This visible frame of a ceiling speaker holds the drive unit and two springs, at 0° and 180°, that clamp it to the ceiling. Depths run rearward from its front face.

- Pass a 65 mm hole, and cover 5 mm of board round a 68 mm one.
- Take the drive unit from the front: a 48.4 mm ring with its back at 10.4 mm, and struts 45.6 mm across behind it. Leave 1.0 mm round and behind the ring for a seal.
- Hold a 1.2 mm wire ring, 50.4 mm outside, centred 5.6 mm deep. Lobes at 0° and 180° stand out 0.8 mm over 14 mm; each pushes forward with 25 N.
- Let each spring swing: two coils, 5.3 mm inside, axis 23.2 mm off centre and 24.8 mm deep, 3.9 to 8.2 mm either side of the middle.
- White, for damp rooms; 30,000 a year.

The part needs a thin collar, a stiff rim and two spring mounts, so I draw it in one piece from 0.91 mm DC01 steel and powder coat it.

The flange is 80 mm across, which covers 6 mm of board round a 68 mm hole. Its edge turns back to 4 mm deep, which stiffens it and lets it bridge a ragged cut. The collar's bore is 50.4 mm, and its inward lip starts 11.4 mm deep, which leaves the seal its 1.0 mm.

The ears are cut from the cup's bottom and wiped up to 33.3 mm deep; the bottom is large enough for both. Notches at their roots relieve the bend. Each window has two tongues, 3.4 mm wide and 4 mm long, pointing at each other. One coil hooks on, the other springs over its tongue, and both then turn freely but stay captive.

Two slots, 15 by 1.5 mm, take the wire ring's lobes. Windows and slots are pierced from the side after drawing.

The part in FreeCAD (millimetres):

```python
"""Bezel."""

import FreeCAD as App
import Part
from FreeCAD import Vector

SHEET = 0.91
BEZEL_R, RIM_Z = 40, 4
COLLAR_R, COLLAR_Z = 26.1, 12.3
BORE_R = COLLAR_R - SHEET
LIP_R = 23.3
DRAW_R = 2  # middle of the sheet, at rim, collar and lip
EAR_W, EAR_Z, EAR_CORNER, EAR_LEAN = 24.6, 33.3, 2, 0.6
EAR_ROOT = COLLAR_Z - SHEET / 2 - DRAW_R
NOTCH_Y, NOTCH_W, NOTCH_Z, NOTCH_H = 13, 3, 12.5, 5.6
WINDOW_W, WINDOW_Z0, WINDOW_Z1 = 18, 20.9, 30.7
TONGUE_W, TONGUE_L = 3.4, 4
PIVOT_Z = 24.8
FLANGE_Z0 = 6.2
CLIP_D = 1.2
CLIP_Z = FLANGE_Z0 - CLIP_D / 2
SLOT_L, SLOT_W = 15, 1.5


def bezel_ring():
    """The drawn sheet: rim, flat, collar and lip, revolved from its (r, z) section."""
    outer, inner = DRAW_R + SHEET / 2, DRAW_R - SHEET / 2
    # corners of the section, each with its bend radius
    section = [
        (Vector(BEZEL_R, 0, RIM_Z), 0),
        (Vector(BEZEL_R, 0, 0), outer),
        (Vector(BORE_R, 0, 0), outer),
        (Vector(BORE_R, 0, COLLAR_Z - SHEET), inner),
        (Vector(LIP_R, 0, COLLAR_Z - SHEET), 0),
        (Vector(LIP_R, 0, COLLAR_Z), 0),
        (Vector(COLLAR_R, 0, COLLAR_Z), outer),
        (Vector(COLLAR_R, 0, SHEET), inner),
        (Vector(BEZEL_R - SHEET, 0, SHEET), inner),
        (Vector(BEZEL_R - SHEET, 0, RIM_Z), 0),
    ]
    edges = []
    last = section[-1][0]
    for i, (corner, radius) in enumerate(section):
        if radius == 0:
            edges.append(Part.LineSegment(last, corner).toShape())
            last = corner
            continue
        before = section[i - 1][0]
        after = section[(i + 1) % len(section)][0]
        start = corner + (before - corner).normalize() * radius
        end = corner + (after - corner).normalize() * radius
        center = start + end - corner
        middle = center + (corner - center).normalize() * radius
        edges.append(Part.LineSegment(last, start).toShape())
        edges.append(Part.Arc(start, middle, end).toShape())
        last = end
    return Part.Face(Part.Wire(edges)).revolve(Vector(0, 0, 0), Vector(0, 0, 1), 360)


def centered_box(width, height, y, z):
    """Box across the whole bezel, centred on (y, z)."""
    corner = Vector(-BEZEL_R, y - width / 2, z - height / 2)
    return Part.makeBox(2 * BEZEL_R, width, height, corner)


def long_slot(length, width):
    """Slot along y, across the whole bezel."""
    x, y, r = -BEZEL_R, (length - width) / 2, width / 2
    outline = [
        Part.LineSegment(Vector(x, -y, -r), Vector(x, y, -r)),
        Part.Arc(Vector(x, y, -r), Vector(x, y + r, 0), Vector(x, y, r)),
        Part.LineSegment(Vector(x, y, r), Vector(x, -y, r)),
        Part.Arc(Vector(x, -y, r), Vector(x, -y - r, 0), Vector(x, -y, -r)),
    ]
    wire = Part.Wire([curve.toShape() for curve in outline])
    return Part.Face(wire).extrude(Vector(2 * BEZEL_R, 0, 0))


def ear_cutouts():
    """Window and relief notches of an ear, and the retaining ring's slot below it, in (y, z)."""
    tongue_y = (WINDOW_W - TONGUE_L) / 2
    window = centered_box(WINDOW_W, WINDOW_Z1 - WINDOW_Z0, 0, (WINDOW_Z0 + WINDOW_Z1) / 2)
    for y in (-tongue_y, tongue_y):
        window = window.cut(centered_box(TONGUE_L, TONGUE_W, y, PIVOT_Z))
    window = window.makeFillet(0.5, [e for e in window.Edges if e.BoundBox.XLength > BEZEL_R])

    notch = long_slot(NOTCH_H, NOTCH_W).rotated(Vector(0, 0, 0), Vector(1, 0, 0), 90)
    notches = [notch.translated(Vector(0, y, NOTCH_Z)) for y in (-NOTCH_Y, NOTCH_Y)]
    slot = long_slot(SLOT_L, SLOT_W).translated(Vector(0, 0, CLIP_Z + (SLOT_W - CLIP_D) / 2))
    return Part.makeCompound([window, slot] + notches)


def ear_cone(r):
    """The ears lean in a little from a collar face of radius r."""
    cone = Part.makeCone(r, r - EAR_LEAN, EAR_Z - EAR_ROOT, Vector(0, 0, EAR_ROOT))
    # turn the seam away from the ears
    return cone.rotated(Vector(0, 0, 0), Vector(0, 0, 1), 90)


wall = ear_cone(COLLAR_R).cut(ear_cone(BORE_R))
ears = Part.makeBox(2 * BEZEL_R, EAR_W, EAR_Z, Vector(-BEZEL_R, -EAR_W / 2, 0))
top_edges = [
    e for e in ears.Edges if e.BoundBox.XLength > BEZEL_R and e.BoundBox.ZMin > EAR_ROOT
]
ears = ears.makeFillet(EAR_CORNER, top_edges).common(wall)

# the ears are cut from the cup's bottom and wiped straight
ear_gap = Part.makeBox(2 * BEZEL_R, EAR_W, COLLAR_Z, Vector(-BEZEL_R, -EAR_W / 2, EAR_ROOT))
bezel = bezel_ring().cut(ear_gap).fuse(ears).cut(ear_cutouts())

result = bezel
Part.show(result)
```
